- Drives a toy drone's rotor gear from a small motor, reducing 6 to 1 in one stage at 12.6 mm between centres.
- Heights are from the floor, on the motor's axis.
- Motor shaft: 1 mm, knurled end, pointing down from the motor's face at z = 39.5 to z = 36.
- The part is pressed on before the motor goes in, and must then pass down through a 5 mm hole.
- Mating gear: 1.5 mm wide, from z = 36.55 to 38.05. It can move 0.15 mm up and 0.2 mm down. Its teeth will be made to suit this part.
- Load: 2.2 mN m in a burst, up to 42,000 rpm, with a drop of grease.
- 400,000 a year.

Six to one at 12.6 mm gives a pitch circle of 3.6 mm. I divide it into 9 teeth of module 0.4; 12 finer teeth of module 0.3 would each be a quarter thinner.

So few teeth would clash with the gear's tips below the base circle. The profile is therefore shifted outward by 0.35 module, which also thickens each tooth at the pitch circle from 0.63 to 0.73 mm. The tips come to 4.6 mm across and clear the 5 mm hole.

The burst puts 2.2 / 1.8 = 1.2 N on a tooth. At its root that is about 11 MPa over the gear's 1.5 mm width, little for acetal, which also runs well with light grease.

The teeth are 2.5 mm long, from z = 36 to 38.5, so the gear stays fully in mesh as it floats. The bore is 0.97 mm, with a small chamfer at the end where the shaft enters. Its grip on the knurl over time is to be tested.

The model, in FreeCAD:

```python
"""Pinion."""

import math
import FreeCAD as App
import Part
from FreeCAD import Vector

MODULE = 0.4
PINION_TEETH = 9
SHIFT = 0.35
PRESSURE = 20
MOTOR_SHAFT = 1
GRIP = 0.03
PINION_Z = 36
PINION_WIDE = 2.5


def polar(r, angle):
    return Vector(r * math.cos(math.radians(angle)), r * math.sin(math.radians(angle)), 0)


def gear_outline(teeth, shift, thinner):
    """Involute teeth, the first on +x, with slightly shortened tips."""
    angle, pitch = math.radians(PRESSURE), MODULE * teeth / 2
    base, root, tip = pitch * math.cos(angle), pitch - MODULE * (1.25 - shift), pitch + MODULE * (0.9 + shift)

    def half(r):
        a = math.acos(min(base / r, 1))
        return math.degrees((MODULE * (math.pi / 2 + 2 * shift * math.tan(angle)) - thinner) / (2 * pitch) + math.tan(angle) - angle - math.tan(a) + a)

    start = max(base, root)
    radii, step, lines = (start, (start + tip) / 2, tip), 360 / teeth, []
    for k in range(teeth):
        rising, falling = ([polar(r, k * step + way * half(r)) for r in radii] for way in (-1, 1))
        foot, heel, following = polar(root, k * step - half(root)), polar(root, k * step + half(root)), polar(root, (k + 1) * step - half(root))
        if root < base:
            lines.append(Part.LineSegment(foot, rising[0]).toShape())
        lines += [
            Part.Arc(*rising).toShape(),
            Part.LineSegment(rising[-1], falling[-1]).toShape(),
            Part.Arc(*reversed(falling)).toShape(),
        ]
        if root < base:
            lines.append(Part.LineSegment(falling[0], heel).toShape())
        lines.append(Part.LineSegment(heel, following).toShape())
    return Part.Face(Part.Wire(lines))


outline = gear_outline(PINION_TEETH, SHIFT, 0)
outline.translate(Vector(0, 0, PINION_Z))
pinion = outline.extrude(Vector(0, 0, PINION_WIDE))
pinion = pinion.cut(Part.makeCylinder((MOTOR_SHAFT - GRIP) / 2, PINION_WIDE + 2, Vector(0, 0, PINION_Z - 1)))

# Lead-in at the top of the bore
rim = [
    e for e in pinion.Edges
    if isinstance(e.Curve, Part.Circle) and len(e.Vertexes) == 1 and e.CenterOfMass.z > PINION_Z + PINION_WIDE - 0.01
]
pinion = pinion.makeChamfer(0.15, rim)

result = pinion
Part.show(result)
```
